- Carries the driven wheel of a rubber track module and takes torque from a motor coupling.
- Datum: the module's middle plane.
- Two bearings, 8 x 22 x 7 mm, stand with their centres 15 mm to each side; their inner rings are 12.5 mm across outside.
- The wheel's hub is 18 mm long and centred on the datum. Its bore is 16 mm H7, with a 5 mm keyway reaching 10.3 mm from the axis.
- The side plates' outer faces are 20 mm from the datum. On one side, a coupling with an 8 mm bore takes 15 mm of shaft beyond the plate.
- A bore of 19 mm surrounds the shaft next to each bearing.
- Torque 6 N m; up to 560 N on each bearing; 120 rpm.
- Dust and splashes. 600 a year.

Everything on this shaft has to run true to the bearings, so it is turned from both ends and all its seats are ground in one plunge. Stainless 420 suits the splashes and the load: a plain 7.5 mm round would see 72 MPa at 6 N m, and the stub is larger than that.

The journals are 8.008 mm, a light press for the inner rings, and end at 12 mm shoulders that touch only those rings. Beyond them the shaft drops to 7.99 mm, so the bearings slide on freely until their seats.

The hub's seat is 16.03 mm, pressed, with a keyseat 3 mm deep and 16 mm long. An 18 mm collar stops the hub and still turns inside the 19 mm bore. The stub has a flat 12 mm long, 7.5 mm over the section, for the coupling's screw.

CAD program (build123d, mm):

```python
"""Drive shaft."""

from build123d import *

WEB_T = 6
SLIP = 0.01  # g6, beyond the journals
JOURNAL_PRESS = 0.008
EDGE = 0.3
BORE = 8
LARGE_W = 7
LARGE_COLLAR = 12
PLATE_T = 3.04  # the stock sheet nearest to 3
GAP = 34
INSIDE = GAP / 2
OUTSIDE = INSIDE + PLATE_T
PILOT_DEPTH = 1.5
POCKET = LARGE_W - PILOT_DEPTH
FLANGE_T = 6
HUB_HALF = WEB_T / 2 + FLANGE_T
STUB_L = 15
FLAT_AT, STUB_FLAT_L = 3.5, 12
HUB_BORE, HUB_PRESS = 16, 0.03  # H7/s6
STOP_D, STOP_T = 18, 1.5  # the collar that the hub is pressed against
SHOULDER_AT = INSIDE - POCKET
KEY = 5
KEY_L = 16
KEY_IN_SHAFT = 3
KEY_FLOOR = HUB_BORE / 2 - KEY_IN_SHAFT
FROM_TOP = (Align.CENTER, Align.CENTER, Align.MAX)


def rims(part, *rings):
    """The circular edges about Z with these (diameter, height)."""
    circles = part.edges().filter_by(GeomType.CIRCLE)
    return [e for e in circles for d, z in rings if abs(2 * e.radius - d) < 0.005 and (e.arc_center - Vector(0, 0, z)).length < 0.005]


seat = HUB_BORE + HUB_PRESS
with BuildPart() as shaft:
    with Locations((0, 0, OUTSIDE)):
        Cylinder((BORE - SLIP) / 2, 2 * OUTSIDE + STUB_L, align=FROM_TOP)
    for d, half in ((BORE + JOURNAL_PRESS, SHOULDER_AT + LARGE_W), (LARGE_COLLAR, SHOULDER_AT), (seat, HUB_HALF)):
        Cylinder(d / 2, 2 * half)
    with Locations((0, 0, -HUB_HALF)):
        Cylinder(STOP_D / 2, STOP_T, align=FROM_TOP)
    chamfer(rims(shaft, (BORE - SLIP, OUTSIDE), (BORE - SLIP, -OUTSIDE - STUB_L), (seat, HUB_HALF)), EDGE)
    with Locations((FLAT_AT, 0, -OUTSIDE - STUB_L)):
        Box(BORE, BORE, STUB_FLAT_L, align=(Align.MIN, Align.CENTER, Align.MIN), mode=Mode.SUBTRACT)
    with BuildSketch(Plane.YZ.offset(KEY_FLOOR)):
        SlotOverall(KEY_L, KEY, rotation=90)
    extrude(amount=KEY, mode=Mode.SUBTRACT)

result = shaft.part
```
